The last gear of a toy robot's wheel drive sits loose on a 3 mm steel axle and must let go when a child holds the wheel, at about 35 mN·m; 100,000 are needed a year. A hub fixed to the axle offers six face teeth, 0.6 mm high with 45 degree flanks, 1.8 mm wide at the root and from 2.4 to 3.85 mm radius, and from the hub's face as datum a 10-tooth pinion (module 0.5, 20 degrees, shifted out by 0.4 module) lies 10.43 mm off the axle, from -0.1 to 3.2 mm. A spring of 4.5 mm diameter presses the gear onto the hub with 5.7 N; the drive is greased, turns at 80 rpm and reduces 3.2:1.

The reduction sets 32 teeth, shifted in by 0.4 module to match the pinion. I mould the gear in acetal, which slides well on the steel axle and on the hub's teeth. The bore is 3.15 mm, so the gear turns and shifts freely.

Six pockets in one face take the hub's teeth. They are 0.63 mm deep with the same 45 degree flanks, so overload pushes the gear back against the spring. Each is 0.25 mm longer than its tooth at both ends, or the ends would rub as the teeth ride out.

The gear is 2.5 mm wide. When it backs off by 0.6 mm it still lies within the pinion's length, so it never leaves mesh. At 35 mN·m a tooth carries 35 / 8 = 4.4 N. The other face is flat for the spring.

The part in CadQuery (millimetres):

```python
"""Output gear."""

import math
import cadquery as cq

LEAD_IN = 0.3
MODULE, SHIFT, BACKLASH, PRESSURE_ANGLE = 0.5, 0.4, 0.1, 20
STAGES = [(32, 10, 10.5), (30, 10, 36), (30, 10, 9), (28, 8, -113)]
GEAR_WIDE = 2.5
AXLE_D = 3
RUN = 0.15
DOGS = 6
DOG_HIGH = 0.6
DOG_FROM, DOG_TO, DOG_ROOM = 2.4, 3.85, 0.25  # radii; the pockets are longer at both ends, so that the dogs ride out freely


def tip_radius(teeth):
    return MODULE * (teeth / 2 + (0.85 + SHIFT if teeth < 17 else 0.95 - SHIFT))


def toothed(teeth):
    """The outline of a spur gear. Pinions are shifted out and wheels in."""
    shift, angle = SHIFT if teeth < 17 else -SHIFT, math.radians(PRESSURE_ANGLE)
    pitch = MODULE * teeth / 2
    base, root, tip = pitch * math.cos(angle), pitch - MODULE * (1.2 - shift), tip_radius(teeth)
    involute = lambda a: math.tan(a) - a
    thick = MODULE * (math.pi / 2 + 2 * shift * math.tan(angle)) - BACKLASH / 2
    half = lambda r: thick / (2 * pitch) + involute(angle) - involute(math.acos(min(base / r, 1)))
    low = max(base, root)
    middle = (2 * low + tip) / 3
    outline = cq.Workplane("XY")
    for k in range(teeth):
        def at(r, side):
            turn = 2 * math.pi * k / teeth + side * half(r)
            return r * math.cos(turn), r * math.sin(turn)

        outline = outline.moveTo(*at(root, -1)) if k == 0 else outline.lineTo(*at(root, -1))
        if root < base:
            outline = outline.lineTo(*at(base, -1))
        outline = (
            outline.threePointArc(at(middle, -1), at(tip, -1))
            .lineTo(*at(tip, 1))
            .threePointArc(at(middle, 1), at(low, 1))
        )
        if root < base:
            outline = outline.lineTo(*at(root, 1))
    return outline.close()


def dogs(grow, longer=0):
    """The clutch's face teeth on z = 0, with flanks of 45 degrees."""
    half, high, start = 0.3 + DOG_HIGH + grow, DOG_HIGH + grow, DOG_FROM - longer
    dog = (
        cq.Workplane("YZ", origin=(start, 0, 0))
        .polyline([(-half, 0), (half, 0), (half - high, high), (high - half, high)])
        .close()
        .extrude(DOG_TO + longer - start)
    )
    return [dog.rotate((0, 0, 0), (0, 0, 1), k * 360 / DOGS) for k in range(DOGS)]


gear = (
    toothed(STAGES[0][0])
    .extrude(GEAR_WIDE)
    .faces(">Z")
    .workplane(origin=(0, 0, 0))
    .cskHole(AXLE_D + RUN, AXLE_D + RUN + 2 * LEAD_IN, 90)
)
for pocket in dogs(0.03, DOG_ROOM):
    gear = gear.cut(pocket)

result = gear
```
